The front half of a drone's tilting camera housing. Datum: the tilt axis at mid-width; x sideways, z up, f forward. The rear half meets it at f 0.

- Rear outline: 23.8 mm wide, z −17.2 to 12.8. Its 1.4 mm screws are at (x, z) = (−6.9, 5.2), (−6.9, −9.2), (6.2, −13.9), in sockets for 3 mm spigots 0.8 mm deep.
- Pivots: 6.2 mm bores on the axis, both sides. A fixed 6.0 mm stub is the bearing at −x; at +x the 5.2 mm hub of the servo's horn passes with 0.5 mm of room all round, and the servo's shaft carries that side.
- Camera: 8 mm square holder at (2.6, 5.6), shoulder at f 10.8, barrel 7 mm. Its board, 12 mm wide and 11 mm high, lies behind the holder at f 5.2 to 6.8. Dummy lens at (0, −8), stem 4.8 mm.
- A two-pane bezel, 1 mm thick, lies flush at f 13, but for a rim 0.35 mm proud round each pane: panes z 0 to 11 and −13 to −2, up to 18.8 and 14 mm wide, joined by a 10 mm bridge. Its gate mark is at (−3.5, −0.3).
- Servo, 6.6 mm thick about f 0: hold it back.
- A heat plate, up to 16.8 mm wide, crosses at f 4.8 to 5.2. Its waist, at z −2.8 to −1.4, spans x −2.2 to 6.2.
- Fixed pegs limit the tilt, about 7 mm from the axis beside the pod.

Everything in this half can be formed from the front or the back, so it is an ABS moulding drawn along the line of sight. The parting face runs through the tilt axis, and each half forms half of both bores.

Side walls are 1.0 mm, to keep a moving part light. The face is 2.2 mm thick: a 1.0 mm recess for the bezel over a 1.2 mm wall that seats the camera. Holes of 7.2 and 5.0 mm pass barrel and stem, and a 2.2 mm hole clears the bezel's gate mark. Two short guides hold the camera's holder square.

Three bosses, webbed to the wall, take the screws; spigots round their pilots locate the rear half. A cross rib ends 3.3 mm ahead of the axis, on the servo's face, and keeps it in place. The rib is notched 8.8 mm wide for the heat plate.

A lug on each side meets the tilt stops. The face also has two shallow slanting slots.

The model, in FreeCAD:

```python
"""Pod front, about the tilt axis: x sideways, z up; forward (the brief's f) is -y."""

import math
import FreeCAD as App
import Part
from FreeCAD import Vector

WALL, THIN = 1.2, 1.0
DRAFT, TALL_DRAFT, SHUT_DRAFT = 1, 0.6, 3
PLAY = 0.1
GATE_ROOM = 2.2  # a hole that leaves room for the gate mark of the next piece
SIDES = (1, -1)
SMALL_SCREW = dict(pilot=1.1, boss=3.2)
RUN = 0.2
COVER_DRAFT = 5  # of the slots in the face
CAMERA_SQUARE = 8
CAMERA_H = 3
POD = [(10.2, -17.2, 3), (11.9, -1, 20), (11.9, 12.8, 3)]  # half outline about the tilt axis: x, z, radius
POD_FRONT, POD_EDGE = 13, 1.1
POD_SCREWS, POD_BORE, BEZEL_GATE = [(-6.9, 5.2), (-6.9, -9.2), (6.2, -13.9)], 6.2, (-3.5, -0.3)
PILOT_D = 3
PILOT_H = 0.8
ENCODER_BOARD = (12, 11, 1.6)  # behind the camera's holder
FACE_SLOT = dict(at=(8.9, -1), size=(2.8, 1), turn=-35, deep=0.4)
UPPER_PANE = [(7.8, 0, 1.5), (9.4, 11, 1.2)]
LOWER_PANE = [(6.6, -13, 1.5), (7, -2, 0.6)]
BEZEL_T, MAIN_LENS, MAIN_LENS_D, SECOND_LENS, SECOND_LENS_D = 1, (2.6, 5.6), 8, (0, -8), 6.4
ENCODER_BACK = BEZEL_T + WALL - POD_FRONT + CAMERA_H + 1 + ENCODER_BOARD[2]
SERVO_RIB, RIB_NOTCH = (-2.6, -1.6), (-2.4, 6.4)  # the rib's two faces, and the ends of its notch
SPREADER = dict(wall_gap=0.4)
SERVO = (13.5, 6.6, 14.5)
LUG_R = 6
LUG = (1.6, 1.8)
FORWARD = Vector(0, -1, 0)


def both(half):
    """A symmetric outline from its half on +x."""
    return list(half) + [(-x, z, r) for x, z, r in reversed(half)]


def rect(x0, x1, z0, z1, r=0):
    return [(x0, z0, r), (x1, z0, r), (x1, z1, r), (x0, z1, r)]


def lean(height, draft=DRAFT):
    return abs(height) * math.tan(math.radians(draft))


def outline(corners, f, inset=0):
    """A wire through the corners (x, z, radius) of a convex outline, moved in by inset, at f forward."""
    points = [Vector(x, z, 0) for x, z, r in corners]
    bends = []
    for k, p in enumerate(points):
        into = (p - points[k - 1]).normalize()
        out = (points[(k + 1) % len(points)] - p).normalize()
        inward = Vector(-into.y - out.y, into.x + out.x, 0) * (1 / (1 + into.dot(out)))
        p = p + inward * inset
        bend = [p]
        if corners[k][2]:
            r = max(corners[k][2] - inset, 0.2)
            turn = into.getAngle(out)
            run, rise = r * math.tan(turn / 2), r / math.cos(turn / 2) - r
            inward.normalize()
            bend = [p - into * run, p + inward * rise, p + out * run]
        bends.append([Vector(q.x, -f, q.y) for q in bend])
    edges = []
    for bend, following in zip(bends, bends[1:] + bends[:1]):
        if len(bend) > 1:
            edges.append(Part.Arc(*bend).toShape())
        edges.append(Part.makeLine(bend[-1], following[0]))
    return Part.Wire(edges)


def tiers(corners, levels):
    """An outline lofted through levels (height, inset)."""
    return Part.makeLoft([outline(corners, f, inset) for f, inset in levels], True, True)


def prism(corners, f0, f1, draft=DRAFT, inset=0):
    """An outline raised from f0 to f1, narrowing by the draft."""
    return tiers(corners, [(f0, inset), (f1, inset + lean(f1 - f0, draft))])


def block(x0, x1, z0, z1, f0, f1):
    return Part.makeBox(x1 - x0, f1 - f0, z1 - z0, Vector(x0, -f1, z0))


def post(at, d, f0, f1, draft=DRAFT):
    """A boss from f0 to f1, narrowing by the draft."""
    height = abs(f1 - f0)
    return Part.makeCone(d / 2, d / 2 - lean(height, draft), height, Vector(at[0], -f0, at[1]), Vector(0, f0 - f1, 0))


def hole(at, d, f0, f1):
    return Part.makeCylinder(d / 2, f1 - f0, Vector(at[0], -f0, at[1]), FORWARD)


def pilot(at, screw, face, depth):
    """The blind hole of a thread-forming screw, with a lead-in."""
    lead_in = Part.makeCone(screw["pilot"] / 2 + 0.2, screw["pilot"] / 2, 0.2, Vector(at[0], -face, at[1]), FORWARD)
    return [lead_in, hole(at, screw["pilot"], face, face + depth)]


def pod(wall=0):
    """The front half of the pod or, with wall, the room inside it."""
    end = POD_FRONT - (BEZEL_T + WALL) * wall / THIN
    return tiers(both(POD), [
        (-1 if wall else 0, wall),
        (end - POD_EDGE, wall + lean(POD_FRONT)),
        (end, wall + POD_EDGE * (0.3 if wall else 0.8) + lean(POD_FRONT)),
    ])


def pod_web(at, half):
    """From a boss to the nearest wall."""
    return rect(-15, at[0], at[1] - half, at[1] + half) if at[0] < 0 else rect(at[0] - half, at[0] + half, -20, at[1])


inside = POD_FRONT - BEZEL_T - WALL

# what stands in the room
fittings = []
for at in POD_SCREWS:
    boss = post(at, SMALL_SCREW["boss"], 0, POD_FRONT, -TALL_DRAFT)
    if at[0] < 0:  # keep the cone's seam inside the web
        boss.rotate(Vector(at[0], 0, at[1]), Vector(0, 1, 0), 90)
    fittings += [boss, prism(pod_web(at, WALL / 2), 0, POD_FRONT, -TALL_DRAFT)]
# rib that keeps the servo in its cradle, notched for the heat spreader
rib = prism(rect(-12, 12, *SERVO_RIB), SERVO[1] / 2, POD_FRONT, -TALL_DRAFT)
notch = prism(rect(*RIB_NOTCH, SERVO_RIB[0] - 1, SERVO_RIB[1] + 1), SPREADER["wall_gap"] - ENCODER_BACK, 0, -SHUT_DRAFT)
fittings.append(rib.cut(notch))
for s in SIDES:  # guides of the camera module
    x = MAIN_LENS[0] + s * (CAMERA_SQUARE + RUN + THIN) / 2
    fittings.append(block(x - THIN / 2, x + THIN / 2, MAIN_LENS[1] - 2, MAIN_LENS[1] + 2, inside - 2.5, POD_FRONT))

room = pod(THIN)
for fitting in fittings:
    room = room.cut(fitting)
front = pod().cut(room)

added, holes = [], []
for at in POD_SCREWS:
    added.append(post(at, PILOT_D, 0, -PILOT_H))
    holes += pilot(at, SMALL_SCREW, -PILOT_H, 3.6)
for s in SIDES:  # a slanting slot on each side of the face, between the panes
    w, h = FACE_SLOT["size"]
    slot = prism(rect(-w / 2, w / 2, -h / 2, h / 2, 0.3), POD_FRONT - FACE_SLOT["deep"], POD_FRONT + 0.1, -COVER_DRAFT)
    slot.rotate(Vector(0, 0, 0), FORWARD, s * FACE_SLOT["turn"])
    slot.translate(Vector(s * FACE_SLOT["at"][0], 0, FACE_SLOT["at"][1]))
    holes.append(slot)
for pane in (UPPER_PANE, LOWER_PANE):
    holes.append(prism(both(pane), POD_FRONT - BEZEL_T, POD_FRONT + 1, 0, inset=-PLAY))
holes.append(block(-5.1, 5.1, -3, 1, POD_FRONT - BEZEL_T, POD_FRONT + 1))
holes.append(hole(MAIN_LENS, MAIN_LENS_D - 0.8, inside - 1, POD_FRONT))
holes.append(hole(SECOND_LENS, SECOND_LENS_D - 1.4, inside - 1, POD_FRONT))
holes.append(hole(BEZEL_GATE, GATE_ROOM, inside - 1, POD_FRONT))
holes.append(Part.makeCylinder(POD_BORE / 2, 30, Vector(-15, 0, 0), Vector(1, 0, 0)))
for s in SIDES:  # lugs that limit the tilt
    x0, x1 = sorted((s * (POD[1][0] - 0.6), s * (POD[1][0] + LUG[1])))
    added.append(block(x0, x1, LUG_R - LUG[0] / 2, LUG_R + LUG[0] / 2, 0, LUG[0]))

front = front.fuse(added).removeSplitter()
for tool in holes:
    front = front.cut(tool)

result = front.removeSplitter()
Part.show(result)
```
